Background: this plate carries the panel and the light sensors of a desktop solar tracker. Positions are in mm from the tilt axis, x down the slope, y across.

- Two side pieces below, at y = 42 and y = -25.5, each with tabs of 10 × 3 at x = ±13.
- Panel above: 105 × 126, 57 g, centred on x = -7, on 1 mm tape pads of 40 × 16 at y = ±32. Its solder pads, 5 across, are at x = -11 and -3; their two wires leave toward -y behind the plate.
- A cross-shaped shade stands at x = -74.5, 36 wide and 24 long, with 3 × 3 tabs at y = ±13.5.
- Four sensors, 5.1 across, rise from a board behind, 5.25 along x and 5.6 along y from the shade's middle. The board sits on 1 mm tape. Beside each sensor the ends of three header pins, 2.54 apart along x, stand 1.4 out of the board toward the plate; each row's middle is 5.25 along x and 9 along y from the shade's middle.
- Leads must be anchored ahead of their joints.
- Everything stays within 100 of the point x = 0, y = 0, seen square to the plate. Indoors; 3,000 a year.

Panel and shade need one flat reference, so I cut both seats in a single piece of 3 mm plywood by laser. A wide part of 50 × 100 mm takes the side pieces and the tape. A neck 38 mm wide runs up to x = -87 for the shade; its outer corners are 89 mm from x = 0, y = 0. The roots of the neck have 4 mm fillets.

Four windows of 6.5 × 7.5 mm let the sensors through and clear the ends of the header pins, which are longer than the tape is thick. The strips between them are 4 and 5 mm wide, enough for the 3 mm vanes of the shade to stand on.

A window of 16 × 14 mm lies behind the panel's solder pads, so the joints and wires do not lift the panel off its tape. Two pairs of 2.2 mm holes take twist ties, one for the sensor leads at x = -37 and one beside the window for the panel's wires. Slots have 0.25 mm of play.

The part in build123d (millimetres):

```python
"""Carrier."""

from build123d import *

PLY = 3
PLAY = 0.25  # of a tab in its slot: takes a sheet 8 % over size, and the glue
SERVO_EAR_T = 2.5
SERVO_UP = 6.8
SERVO_COLLAR_H = 4
SPLINE_H = 3
SPLINE_TOP = SERVO_UP + SERVO_COLLAR_H + SPLINE_H
HORN_WEB = 1.2
HORN_TOP = SPLINE_TOP + HORN_WEB
FRAME_W = 62
PIVOT_PLAY = 1  # between the side piece at -y and the frame that it turns in
UPRIGHT_Y = (FRAME_W - PLY) / 2
TILT_SERVO_Y = FRAME_W / 2 - PLY - SERVO_EAR_T
CHEEK_TAB = 10
CHEEK_TAB_PITCH = 26
DRIVE_CHEEK_Y = TILT_SERVO_Y + HORN_TOP + PLY / 2
IDLE_CHEEK_Y = PLY + PIVOT_PLAY - UPRIGHT_Y  # the side piece at -y, inside that frame
CARRIER_L = 50
CARRIER_W = 100
CARRIER_R = 4
NECK_W = 38
NECK_END = -87
NECK_R = 1
WIRE_WINDOW = (16, 14)  # behind the panel's pads
WIRE_WINDOW_Y = -2.5
CROSS_X = -74.5
VANE_TAB = 3
VANE_TAB_PITCH = 27
EYE_WINDOW = (6.5, 7.5)
EYE_WINDOW_Y = 6.25
PANEL_X = -7
SENSOR_PITCH = 10.5  # up and down the slope
SENSOR_TIE = (-37, 0, 90)
PANEL_TIE = (PANEL_X, -13.5, 0)
TIE_SPAN = 5
TIE_HOLE = 2.2


def spot(x, y, angle=0, z=0):
    return Location((x, y, z), (0, 0, angle))


with BuildPart() as carrier:
    with BuildSketch() as outline:
        RectangleRounded(CARRIER_L, CARRIER_W, CARRIER_R)
        with Locations((NECK_END / 2, 0)):
            RectangleRounded(-NECK_END, NECK_W, NECK_R)
        fillet([v for v in outline.vertices() if abs(v.X + CARRIER_L / 2) < 0.01 and abs(v.Y) < NECK_W], CARRIER_R)
        with Locations((0, DRIVE_CHEEK_Y), (0, IDLE_CHEEK_Y)), GridLocations(CHEEK_TAB_PITCH, 0, 2, 1):
            Rectangle(CHEEK_TAB + PLAY, PLY + PLAY, mode=Mode.SUBTRACT)
        with Locations((PANEL_X, WIRE_WINDOW_Y)):
            RectangleRounded(*WIRE_WINDOW, CARRIER_R, mode=Mode.SUBTRACT)
        with Locations(spot(*SENSOR_TIE), spot(*PANEL_TIE)), GridLocations(TIE_SPAN, 0, 2, 1):
            Circle(TIE_HOLE / 2, mode=Mode.SUBTRACT)
        with Locations((CROSS_X, 0)):
            with GridLocations(0, VANE_TAB_PITCH, 1, 2):
                Rectangle(PLY + PLAY, VANE_TAB + PLAY, mode=Mode.SUBTRACT)
            with GridLocations(SENSOR_PITCH, 2 * EYE_WINDOW_Y, 2, 2):
                Rectangle(*EYE_WINDOW, mode=Mode.SUBTRACT)
    extrude(amount=PLY)

result = carrier.part
```
